Each arm of a farm drone ends in a pod with one motor above and one below. People grab the pods and knock them against trucks. Two shells close round each pod; design the one on the -y side.

Datum: pod centre, z along the rotor axis, x outward along the arm.
- Metal drum: 106 mm across, z ±30. Ears for the motors' screws and pegs reach 69 mm from the rotor axis, at z ±22 to ±35.
- Motor cans, spinning: 110 mm across, from z ±66 outward.
- The speed controllers' box ends at x -107.5 at the middle plane and -108.3 at its sides, measured along its tilt. It is 58 mm high, about 100 mm wide without its cooling fins, and tilted 5 degrees to the pod about the datum, rising to +z toward the arm.
- Mount lugs with M3 threads at x -65, z ±44, their faces 8 mm from the middle plane.
- The shell must hide the gap between drum and cans, never touch a can, and come off for service.
- Sun, rain, fertiliser. 160,000 a year.

Knocks ask for a material that gives and springs back, so the shell is moulded in polypropylene with a 2 mm wall. Plain polypropylene turns brittle in the sun, so the grade is UV-stabilised. It is drawn straight out sideways, and its top and bottom slope for that.

The belly is oval and stands out past the drum, so it meets an obstacle first. A thin web inside ends 0.3 mm from the drum: a hard knock on the side closes that gap and goes into metal. The web reaches only from x 0 to 61. At the tip the wall stands 38 mm off the drum with nothing between, so a knock there is left to the shell's own spring. Push in the tip of a first moulding and see that the lip stays off the can, 3.9 mm away.

Above and below, the shell draws in to a round lip at z ±72. The lip overlaps each can by 6 mm at the middle plane and, as its edge slopes, by 3.3 mm at the side. It leaves 3.9 to 4.8 mm all round. Toward the arm the shell runs into a collar that follows the tilted box and stops 0.6 mm before it at the middle plane and 2.3 mm at the sides.

Two M3 screws sit in deep wells, on 2.5 mm floors that rest on the mount's lugs. Their heads are out of the way of hands and straps.

The part in FreeCAD (millimetres):

```python
"""Pod bumper back."""

import math
import FreeCAD as App
import Part
from FreeCAD import Vector

BOTH = (1, -1)
X = Vector(1, 0, 0)
Y = Vector(0, 1, 0)
DRAFT = 1
WALL = 2.5  # the floor under the screw heads
POD_LEAN = 5
DRUM_D = 106
BUMPER_LIP, BUMPER_TOP, BUMPER_WALL = 61, 72, 2
BUMPER_BULGE, BUMPER_SHOULDER, BUMPER_SLANT, BUMPER_CROWN = 6, (87, 75, 36), 9, 2.5  # its belly is oval, stands outward and narrows toward the tip
BUMPER_COLLAR = [(-107, 50, 29), (-80, 56, 32), (-30, 60, 36)]  # along the arm: station, half width, half height
BUMPER_SCREW, BUMPER_LUG = (-65, 44), 8
NECK = App.Placement(Vector(0, 0, 0), App.Rotation(Y, POD_LEAN))  # the arm's axis, seen from the pod
MAX_DEGREE = 8  # of the smooth lofts


def polar(r, angle):
    return r * math.cos(math.radians(angle)), r * math.sin(math.radians(angle))


def slope(angle):
    return math.tan(math.radians(angle))


def outline(corners, r, inset):
    """A wire across the x axis: the polygon with corners of radius r, drawn in by inset."""
    edges, arcs = [], []
    normals = [X.cross((b - a).normalize()) for a, b in zip(corners, corners[1:] + corners[:1])]
    for k, corner in enumerate(corners):
        n0, n1 = normals[k - 1], normals[k]
        centre = corner - (n0 + n1) * (r / (1 + n0.dot(n1)))
        arcs.append([centre + n * (r - inset) for n in (n0, (n0 + n1).normalize(), n1)])
    for k, arc in enumerate(arcs):
        edges.append(Part.makeLine(arcs[k - 1][2], arc[0]))
        edges.append(Part.Arc(*arc).toShape())
    return Part.Wire(edges)


def prism(x0, x1, z0, z1, y0, y1, draft=DRAFT):
    """The rectangle at y0, drawn out to y1 and narrowing by the draft."""
    wires = []
    for y, d in ((y0, 0), (y1, (y1 - y0) * slope(draft))):
        points = [(x0 + d, z0 + d), (x1 - d, z0 + d), (x1 - d, z1 - d), (x0 + d, z1 - d)]
        wires.append(Part.makePolygon([Vector(x, y, z) for x, z in points + points[:1]]))
    return Part.makeLoft(wires, True, True)


def boss(spots, d, y0, y1, draft=DRAFT):
    """Round bosses or cored holes: d across at y0, narrowing toward y1."""
    height = y1 - y0
    return [Part.makeCone(d / 2, d / 2 - height * slope(draft), height, Vector(x, y0, z), Y) for x, z in spots]


BUMPER_SCREWS = [(BUMPER_SCREW[0], s * BUMPER_SCREW[1]) for s in BOTH]


def bumper_body(inset):
    """The half at y > 0: an oval barrel, and the collar in which it runs into the speed controllers' box."""
    long, wide, high = BUMPER_SHOULDER

    def half_oval(a, b, at):
        points = [at.multVec(Vector(a * x, b * y, 0)) for x, y in (polar(1, angle) for angle in range(-15, 196, 15))]
        curve = Part.BSplineCurve()
        curve.interpolate(Points=points, Parameters=[float(i) for i in range(len(points))])
        return Part.Wire([curve.toShape(), Part.makeLine(points[-1], points[0])])

    def oval(s, crown=0):
        at = App.Placement(Vector(BUMPER_BULGE, 0, s * (high - inset / 4)), App.Rotation(Y, s * BUMPER_SLANT))
        return half_oval(long - inset, wide + crown - inset, at)

    def lip(s):
        r = BUMPER_LIP - 1.2 * inset
        return half_oval(r, r, App.Placement(Vector(0, 0, s * (BUMPER_TOP + inset / 4)), App.Rotation()))

    def collar(x, half, tall):
        points = [(-30, tall + 0.6), (half, tall - 1), (half, 1 - tall), (-30, -tall - 0.6)]
        wire = outline([Vector(x - inset, y, z) for y, z in points], 18, inset)
        return wire.transformed(NECK.toMatrix())

    barrel = Part.makeLoft([oval(-1), oval(0, BUMPER_CROWN), oval(1)], True, False, False, MAX_DEGREE)
    barrel = barrel.multiFuse([Part.makeLoft([oval(s), lip(s)], True, True) for s in BOTH])
    neck = Part.makeLoft([collar(*row) for row in BUMPER_COLLAR], True, False, False, MAX_DEGREE)
    half_space = Part.makeBox(400, 200, 300, Vector(-200, -inset / 2, -150))
    return barrel.fuse(neck).common(half_space)


def bumper_skin():
    skin = bumper_body(0)
    top = BUMPER_TOP - 0.05
    skin = skin.common(prism(-150, 150, -top, top, 0, 100, draft=2.5))
    end = prism(BUMPER_COLLAR[0][0] + 0.1, 150, -150, 150, 0, 100)
    skin = skin.common(end.transformed(NECK.toMatrix()))
    return skin.cut(boss(BUMPER_SCREWS, 7.4, BUMPER_LUG + WALL, 80, -DRAFT))


def bumper_room():
    room = bumper_body(BUMPER_WALL)
    room = room.cut(boss(BUMPER_SCREWS, 10.4, BUMPER_LUG, 80, -DRAFT))
    drum = Part.makeCylinder(DRUM_D / 2 + 0.3, 10, Vector(0, 0, -5))
    web = prism(0, DRUM_D / 2 + 8, -0.5, 0.5, 20, 80, draft=-0.5).cut(drum)
    room = room.cut(web)  # a web that ends 0.3 from the drum
    return room.fuse(boss(BUMPER_SCREWS, 3.6, BUMPER_LUG, BUMPER_LUG + WALL))


def make_pod_bumper():
    return bumper_skin().cut(bumper_room())


piece = make_pod_bumper()

result = piece.mirror(Vector(0, 0, 0), Y)
Part.show(result)
```
